- The pressure seal of a hand brake's cylinder, pushed by a piston through an 11 mm stroke.
- Datum: the front face of a steel shim on the piston; forward is toward the pressure.
- Bore: 12.7 mm.
- Shim: 11.8 mm across, 0.25 mm thick, 3 mm hole. Behind it the piston has a socket 3.5 mm wide and 1.3 mm deep.
- In front: a spring seat, 9.8 mm across and 0.5 mm thick, with a 7.2 mm hole and a collar 1.2 mm high. It must stay attached, as must the shim.
- A 0.5 mm port in the bore, centred 6.05 mm forward at rest, must then be open, and shut within 2 mm of stroke.
- On the return stroke fluid must pass forward round the seal.
- Up to 15 MPa; DOT 4 fluid; −40 to 80 °C.
- 20,000 a year.

EPDM bears glycol brake fluid. The cup is compression moulded and parted at its heel, which keeps flash off the lip.

The lip is 13.5 mm across when free, 0.4 mm a side larger than the bore, so it seals before there is pressure; pressure then spreads it harder. It points forward, so returning fluid folds it inward and passes. The heel is 12.4 mm, which leaves 0.15 mm a side for that flow.

The height follows from the port. At 4.6 mm the lip ends 1.2 mm short of the port's near edge and has passed the far edge after 1.7 mm.

A 3.2 mm button on the back grips the shim's 3 mm hole and enters the piston's socket, which centres both. A 7.4 mm stud in front grips the spring seat's 7.2 mm hole. Spring, seat, cup and shim can then be handled as one group.

The model, in OpenSCAD:

```openscad
// Primary cup. A button on its back grips the shim, and a stud inside it grips the spring's seat

$fn = 96;

CHAMFER = 0.3;
LIP = 13.5;
LIP_T = 1;
CUP_HEEL = 12.4;
CUP_H = 4.6;
CUP_BASE = 2;
GRIP = 0.2;
SHIM_HOLE = 3;
SHIM_T = 0.25;
SOCKET_DEPTH = 1.3;
SEAT_T = 0.5;
SEAT_H = 1.2;
SEAT_HOLE = 7.2;

// A solid of revolution about z, from its outline of [radius, z].
module turned(outline) {
    rotate_extrude()
        polygon(outline);
}

// A cup's outside, from its heel to the tip of its lip.
function cup_lip(heel, wall) = [
    [heel / 2, 0],
    [heel / 2, CUP_BASE],
    [LIP / 2, CUP_H - 0.5],
    [LIP / 2, CUP_H],
    [LIP / 2 - wall, CUP_H]
];

button = (SHIM_HOLE + GRIP) / 2;
stud = (SEAT_HOLE + GRIP) / 2;
back = SHIM_T + SOCKET_DEPTH;
top = CUP_BASE + SEAT_T + SEAT_H;

turned(concat(
    [[0, -back], [button - CHAMFER, -back], [button, CHAMFER - back], [button, 0]],
    cup_lip(CUP_HEEL, LIP_T),
    [[CUP_HEEL / 2 - 1.2, CUP_BASE]],
    [[stud, CUP_BASE], [stud, top - CHAMFER], [stud - CHAMFER, top], [0, top]]
));
```
